- Turns an upright spindle from a level axle in a toy, at roughly 0.6 of the axle's speed.
- Datum: where the two centre lines cross; heights are above the axle's centre line.
- Driver: an acetal pinion on the axle, 10 teeth, module 0.5, 20°, tip diameter 6.2 mm. It begins 3.1 mm from the spindle's axis and is 6 mm long.
- Between 2.5 and 3.1 mm from that axis the axle has a collar of 3.2 mm; under the spindle it is 2 mm. It can rise 0.1 mm in its bearings.
- Spindle foot: 2.4 mm across with a flat 0.8 mm off centre, from height 1.6 up to a shoulder at 5.1. The flat stops at 4.7; above it the foot is round.
- A 3.7 mm sleeve crosses parallel to the axle, 5.1 mm to one side and 6.9 mm up.
- Torque under 0.2 N mm as the toy runs, but up to 3.3 N mm if the spindle is held while the spring is fully wound. 200,000 a year.

The ratio asks for 16 teeth against 10, which gives 0.625. With so little torque a moulded gear is ample: even 3.3 N mm puts only 0.9 N on a tooth, or about 8 MPa at its root. PA6 runs quietly and dry on the acetal pinion.

The teeth point down from a disc 9.6 mm across and 1 mm thick, and lie between 3.85 and 4.7 mm from the axis, well onto the pinion. Their roots are at height 3.35. The pinion's tips reach 3.1, so 0.25 mm is left, or 0.15 mm when the axle rises. Toward the outer radius the teeth get wider at the root and narrower at the tip.

The hub is 4.3 mm across, which passes inside the axle's collar, and ends 0.6 mm above the axle. Its bore is 0.08 mm tight on the foot, has a matching flat to carry torque, and presses up to the shoulder, which sets the mesh height. The disc's top, at 4.35, stays under the sleeve.

The model, in build123d:

```python
"""Crown gear. A face gear with its teeth downward; z = 0 is the axle's centre line."""

import math
from build123d import *

WALL = 1.2
DECK = 29.7  # floor of the room under the dome
BELLY = 4  # the base's underside
FLOOR = BELLY + WALL
TIGHT = 0.08  # of press fits in mouldings
MODULE = 0.5
DRUM_TEETH, PINION_TEETH, WHEEL_TEETH, CROWN_TEETH = 36, 10, 24, 16
SHAFT_D = 2
WHEEL_D = 24
CASE_R = (DECK - WALL - FLOOR) / 2
AXLE = (77, WHEEL_D / 2)
DRUM = (93.4, FLOOR + CASE_R)
FIRST_CENTRES = MODULE * (DRUM_TEETH + PINION_TEETH) / 2
SECOND_CENTRES = MODULE * (WHEEL_TEETH + PINION_TEETH) / 2 + 0.1  # tooth force and the toy's weight close it by the play of the bores
SPAN = math.dist(AXLE, DRUM)
IDLER_ANGLE = 180 + math.degrees(math.atan2(DRUM[1] - AXLE[1], DRUM[0] - AXLE[0])
                                 - math.acos((SPAN ** 2 + FIRST_CENTRES ** 2 - SECOND_CENTRES ** 2) / (2 * SPAN * FIRST_CENTRES)))
IDLER = (DRUM[0] + FIRST_CENTRES * math.cos(math.radians(IDLER_ANGLE)), DRUM[1] + FIRST_CENTRES * math.sin(math.radians(IDLER_ANGLE)))
CROWN_RADII, CROWN_TIP, CROWN_ROOT = (3.85, 4.7), 2.3, 3.35  # tip and root above the axle, which the toy's weight lifts by 0.1 in its bores
CROWN_FLANKS = ((0.18, 0.45), (0.08, 0.68))  # half thickness at tip and root, at the inner and the outer radius
SPINDLE_Z, CROWN_SEAT_Z, FOOT_D, FOOT_FLAT, CROWN_HUB_D = 13.6, 17.1, 2.4, 0.8, 4.3  # the crown gear is pressed up to a shoulder


def post(x, y, z0, z1, d, draft=0.6):
    """An upright round from z0, where it is d across, widening with draft toward z1."""
    end = d / 2 + abs(z1 - z0) * math.tan(math.radians(draft))
    plane = Plane((x, y, z0), x_dir=(1, 0, 0), z_dir=(0, 0, z1 - z0))
    return Solid.make_cone(d / 2, end, abs(z1 - z0), plane) if draft else Solid.make_cylinder(d / 2, abs(z1 - z0), plane)


def block(x0, x1, y0, y1, z0, z1):
    return Solid.make_box(abs(x1 - x0), abs(y1 - y0), abs(z1 - z0), Plane((min(x0, x1), min(y0, y1), min(z0, z1))))


def turned(*outline):
    """A solid of revolution about z from (radius, z) corners."""
    return Solid.revolve(Face(Wire.make_polygon([(r, 0, z) for r, z in outline])), 360, Axis.Z)


def press_bore(z0, z1, d=SHAFT_D, tight=TIGHT):
    """A tight hole for a shaft d across, with a lead-in at z0."""
    r, way = (d - tight) / 2, math.copysign(0.3, z1 - z0)
    return turned((0, z0), (r + 0.2, z0), (r, z0 + way), (r, z1), (0, z1))


def meshing(toward, phase, driver, follower):
    """The angle of a tooth of the follower, when the driver has a tooth at phase and the follower lies in the direction toward."""
    return toward + 180 - (180 - driver * (toward - phase)) / follower


IDLER_PHASE = meshing(IDLER_ANGLE, 0, DRUM_TEETH, PINION_TEETH)
AXLE_PHASE = meshing(math.degrees(math.atan2(AXLE[1] - IDLER[1], AXLE[0] - IDLER[0])), IDLER_PHASE, WHEEL_TEETH, PINION_TEETH)
CROWN_PHASE = 90 - (90 - AXLE_PHASE) * PINION_TEETH / CROWN_TEETH + 180 / CROWN_TEETH

with BuildPart() as tooth:
    for r, (tip, root) in zip(CROWN_RADII, CROWN_FLANKS):
        with BuildSketch(Plane.YZ.offset(r)):
            Polygon((-tip, CROWN_TIP), (tip, CROWN_TIP), (root, CROWN_ROOT), (-root, CROWN_ROOT), align=None)
    loft(ruled=True)
foot, top = SPINDLE_Z - AXLE[1], CROWN_SEAT_Z - AXLE[1]
with BuildPart() as p:
    add(post(0, 0, CROWN_ROOT, CROWN_ROOT + 1, 2 * CROWN_RADII[1] + 0.2, 0))
    add([post(0, 0, foot, CROWN_ROOT, CROWN_HUB_D), post(0, 0, top, CROWN_ROOT, CROWN_HUB_D)])
    with PolarLocations(0, CROWN_TEETH, CROWN_PHASE):
        add(tooth.part)
    add(press_bore(top, foot, FOOT_D) - block(FOOT_FLAT, FOOT_D, -FOOT_D, FOOT_D, foot, top - 0.5), mode=Mode.SUBTRACT)

result = p.part
```
